A glass plate, 9 x 7 x 1 mm, has to sit at 45° in a microscope's tube and send light from a lamp below forward along the axis. Half the light passes straight up and must get out; the returning image goes on to the rear.

Zero is a step in the tube: the bore is 10.8 mm ahead of it and 11.5 mm behind it, black anodised. The plate's front face crosses the axis at 11.5 mm behind zero, and the lamp's beam, 5.2 mm wide, comes in there. The next part in the tube is 29.8 mm behind zero. An M3 set screw comes from above at 2.7 mm to lock the mount.

Ahead of zero a spring, 7.8 mm inside and 9 mm outside, pushes on the mount with up to 5.5 N. Inside the spring a sliding tube, 5.8 mm across, ends between 3.85 and 1.25 mm ahead of zero. Dust and grease outside that tube must be kept out of the light. We build 3,000 a year.

Stray reflections would wash out the picture, so the mount is aluminium 6061, turned, milled and anodised black. Its 11.42 mm body leaves 0.08 mm for both coats and seats against the tube's step.

The rear is cut off at 45°, which leaves the way up open. A pocket 0.5 mm deep locates the plate. It is 7.2 mm wide for the 7 mm glass, and 11 mm long so the cutter's round corners clear the plate's square ones. The slope ends in a flat heel instead of a sharp edge, and the mount is pushed home by it.

In front, a shroud 5.5 mm long surrounds the sliding tube with a 0.1 mm gap. Its 7.4 mm outside fits within the spring, which presses on the shoulder behind. The lamp shines through a 5.2 mm hole. The set screw enters a 3.1 mm blind hole that stops 0.45 mm short of the 5.5 mm light bore, so no light or dirt gets through.

The model, in FreeCAD:

```python
"""Splitter mount. Pushed by its flat heel against the step in the tube; the set screw enters its hole and locks it there.
The solid's origin is on the axis at that step, with X to the rear and Y up. LOCK_X, SPLIT_X, MOUNT_X and MOUNT_END count from 42 mm ahead of the step."""

import math
import FreeCAD as App
import Part
from FreeCAD import Vector

LOCK_X = 44.7
MOUNT_D = 11.5
SPLIT_X = 53.5
COATED_FIT = 0.08
SPIGOT_D = 7.4
SHROUD_BORE = 6
SHROUD_L = 5.5
SHROUD_DEEP = 5
MOUNT_X, MOUNT_END, MOUNT_BORE, DIMPLE_D, DIMPLE_Y, STOP_D = 42, 58.5, 5.5, 3.1, 3.2, 5.2
POCKET_L = 11
POCKET_W = 7.2
POCKET_R = 1.3
POCKET_DEEP = 0.5

X, Y, Z = Vector(1, 0, 0), Vector(0, 1, 0), Vector(0, 0, 1)


def tan(degrees):
    return math.tan(math.radians(degrees))


def drilled(d, depth):
    """What a drill takes out: from y = 0 down to its 118 degree point."""
    point = d / 2 / tan(59)
    shank = Part.makeCylinder(d / 2, depth - point, Vector(0, point - depth, 0), Y)
    return shank.fuse(Part.makeCone(0, d / 2, point, Vector(0, -depth, 0), Y))


split_x, r, end = SPLIT_X - MOUNT_X, (MOUNT_D - COATED_FIT) / 2, MOUNT_END - MOUNT_X
seat = App.Placement(Vector(split_x, 0, 0), App.Rotation(Z, -45))  # its Y points out of the seat

front = Vector(-SHROUD_L, 0, 0)
mount = Part.makeCylinder(r, end, Vector(0, 0, 0), X)
mount = mount.fuse(Part.makeCylinder(SPIGOT_D / 2, SHROUD_L, front, X))
mount = mount.cut(Part.makeCylinder(MOUNT_BORE / 2, SHROUD_L + end, front, X))
mount = mount.cut(Part.makeCylinder(SHROUD_BORE / 2, SHROUD_DEEP, front, X))

beyond_seat = Part.makeBox(4 * MOUNT_D, MOUNT_D, 4 * MOUNT_D, Vector(-2 * MOUNT_D, POCKET_DEEP, -2 * MOUNT_D))
beyond_seat.Placement = seat
pocket = Part.makeBox(POCKET_L, POCKET_DEEP, POCKET_W, Vector(-POCKET_L / 2, 0, -POCKET_W / 2))
corners = [e for e in pocket.Edges if abs(e.tangentAt(e.FirstParameter).y) > 0.5]
pocket = pocket.makeFillet(POCKET_R, corners)
pocket.Placement = seat
mount = mount.cut(beyond_seat).cut(pocket)

# seat of the set screw
mount = mount.cut(drilled(DIMPLE_D, MOUNT_D / 2 - DIMPLE_Y).translated(Vector(LOCK_X - MOUNT_X, MOUNT_D / 2, 0)))

stop_hole = Part.makeCylinder(STOP_D / 2, MOUNT_D, Vector(split_x, 0, 0), -Y)
result = mount.cut(stop_hole).removeSplitter()
Part.show(result)
```
